This star drives a rubber track of a remote-controlled robot by pushing on the lugs inside the belt. It sits on a 50 mm axle, turned 0.12 mm under size there, with a key 8 mm wide that stands 3 mm proud, between two discs of 89 mm radius that carry the belt; they clamp it out to 60 mm radius and leave 10 mm between them. The lugs are 12 mm deep, 12.5 mm wide at the belt and 7 mm at the tip, with a pitch of 33.67 mm along cords 2.1 mm outside the discs' rims; an axle passes up to 80 N·m, in mud and grit, and 240 stars are needed a year.

The pitch sets the count: 2π x (89 + 2.1) / 33.67 = 17 lugs round the wheel. So the star is a disc of 89 mm radius with 17 radial gaps. Each gap is 15 mm wide, which leaves 2.5 mm for a lug to enter, and 14 mm deep, so that about 1 mm stays free even at the corners of its tip while it stands in the middle. When it bears on a tooth, about 0.2 mm is left at one corner. The gaps end in full rounds, without sharp corners to crack from.

The outline is flat, so it is laser-cut from 10 mm 6061-T6 plate, and only the bore and keyway are machined. If the key drives this piece alone, it presses with 80 / 0.025 = 3.2 kN on 10 x 3 mm, or 107 MPa. The alloy yields at about 275.

Six windows take out weight. They leave a 7 mm ring round the bore, six spokes 7 mm wide, and 6 mm of rim under the gaps. The keyway lies in line with a spoke, where the hub has most metal behind it.

CAD program (CadQuery, mm):

```python
"""Drive star."""

import cadquery as cq

FIT = 0.05  # play of the key in the keyway's width
KEY_W = 8
KEY_WAY = 3.3
STAR_TEETH = 17
SPROCKET_R = 89
LUG_H = 12
LUG_ROOT = 13
STAR_T = 10
AXLE_D = 50

radius = SPROCKET_R
teeth = STAR_TEETH

rim, hub = radius - LUG_H - 8, AXLE_D / 2 + 7

star = cq.Workplane("XY").circle(radius).circle(AXLE_D / 2).extrude(STAR_T)
gaps = (
    cq.Workplane("XY")
    .polarArray(radius, 0, 360, teeth)
    .slot2D(2 * LUG_H + 4, LUG_ROOT + 2)
    .extrude(STAR_T)
)
star = star.cut(gaps)

windows = cq.Workplane("XY").circle(rim).circle(hub).extrude(STAR_T)
spoke = cq.Workplane("XY").rect(2 * radius, 7).extrude(STAR_T)
for angle in (0, 120, 240):
    windows = windows.cut(spoke.rotate((0, 0, 0), (0, 0, 1), angle))
windows = windows.edges("|Z").fillet(5)
star = star.cut(windows)

keyway = (
    cq.Workplane("XY")
    .center((AXLE_D / 2 + KEY_WAY) / 2, 0)
    .rect(AXLE_D / 2 + KEY_WAY, KEY_W + FIT)
    .extrude(STAR_T)
)
star = star.cut(keyway)

result = star
```
